A walking robot's head is a box, 69 × 73 mm outside with 2.5 mm walls, hidden under a moving cap. Its top panel closes the box and carries what hangs below and stands above. Datum: centre of the upper face, x to the robot's left, y to the rear, in mm.

- End walls have notches 6.4 wide at x = ±6.2 and ±18.6; side walls have notches 6.9 wide at y = ±6.7 and ±20.1. All are 2.5 deep.
- A circuit board hangs on four 2 mm screws at x = −24 and 28, y = −19 and 29.
- A sensor's plug, 10.2 × 2.5, stands up through the panel at (0, −24) and 4.5 above it. Its wires return down at (−14.5, −24).
- The cap's support stands at y = 23 on two tabs, 10 × 2.5, at x = ±18, and carries 13 N. The lowered cap rests on the panel along x = 22.
- Two 1 mm cords are looped through at x = ±27.4, y = −31 and −25.5, with 4 N on each.
- The head should be light. 50 a year.

Since the cap hides this panel, it can have a large opening. One hatch of 39 × 45 mm lets the plug stand up and its wires come back down, and removes nearly two fifths of the panel's weight.

The neighbours limit the hatch. It ends more than 2 mm short of the line on which the cap rests, 3.4 mm from the nearest board screw hole and 3.6 mm from the slots of the cap's support. Corners have a 2.5 mm radius, so that a tear has no sharp notch to start from.

The panel is 2.5 mm card, matching the depth of the wall notches, and laser-cut with all its holes in one pass. Its fingers are 6.2 mm wide at the ends and 6.7 mm at the sides, which leaves 0.2 mm play. The support's slots are 10.2 × 2.7 mm, the screw holes 2.2 mm and the cord holes 2 mm.

The model, in build123d:

```python
"""Head top. z = 0 is its lower face; the datum, on the upper face, is at z = 2.5."""

from math import radians, tan
from build123d import *

T = 2.5  # panels
PLAY = 0.2  # a notch or slot is this much wider than its finger
CLEAR = 2.2
WIDTH, DEPTH = 69, 73
BODY_Z, BODY_H, HEAD_H = 58, 40, 35
SEAM_Z = BODY_Z + BODY_H
CROWN_Z = SEAM_Z + HEAD_H
FINGERS = 4  # along each level edge of body, head and cap
FINGER_X = 6.2
FINGER_Y = 6.7
STAY_HOLE = 2
STAY_X, STAY_YS, STAY_LEAN = 23.5, (-31, -25.5), 3  # the two cords where they pass the body's floor; from there they lean outward by 3 degrees
HATCH_W, HATCH_L, HATCH_Y = 39, 45, -4.5  # in the head's top, under the cap
CAP_AXIS = (1.5, 31, 142)  # the cap's pivot, its height taken from the ground
BAR_AHEAD = 8
BAR_TAB = 10
BAR_TAB_PITCH = 36
PCB_HOLE_X, PCB_HOLE_Y = 26, 24
PCB_X, PCB_Y = 2, 5
PCB_CORNERS = [(x * PCB_HOLE_X, y * PCB_HOLE_Y) for x in (1, -1) for y in (1, -1)]
SIDES = (1, -1)


def deck_outline(width, depth, finger_x, finger_y, count_x=FINGERS, count_y=FINGERS, t=T):
    """A floor or top: fingers all round."""
    with BuildSketch() as outline:
        Rectangle(width - 2 * t, depth - 2 * t)
        with GridLocations(2 * finger_x, 0, count_x, 1):
            Rectangle(finger_x, depth)
        with GridLocations(0, 2 * finger_y, 1, count_y):
            Rectangle(width, finger_y)
    return outline.sketch


def stay_holes(z):
    with BuildSketch() as outline:
        with Locations(*[(s * (STAY_X + (z - BODY_Z) * tan(radians(STAY_LEAN))), y) for s in SIDES for y in STAY_YS]):
            Circle(STAY_HOLE / 2)
    return outline.sketch


with BuildPart() as panel:
    with BuildSketch():
        add(deck_outline(WIDTH, DEPTH, FINGER_X, FINGER_Y))
        with Locations((0, CAP_AXIS[1] - BAR_AHEAD)), GridLocations(BAR_TAB_PITCH, 0, 2, 1):
            Rectangle(BAR_TAB + PLAY, T + PLAY, mode=Mode.SUBTRACT)
        with Locations((0, HATCH_Y)):  # the sensor's plug and lead stand up through it, and it lightens the head
            RectangleRounded(HATCH_W, HATCH_L, T, mode=Mode.SUBTRACT)
        with Locations(*[(PCB_X + x, PCB_Y + y) for x, y in PCB_CORNERS]):
            Circle(CLEAR / 2, mode=Mode.SUBTRACT)
        add(stay_holes(CROWN_Z), mode=Mode.SUBTRACT)
    extrude(amount=T)

result = panel.part
```
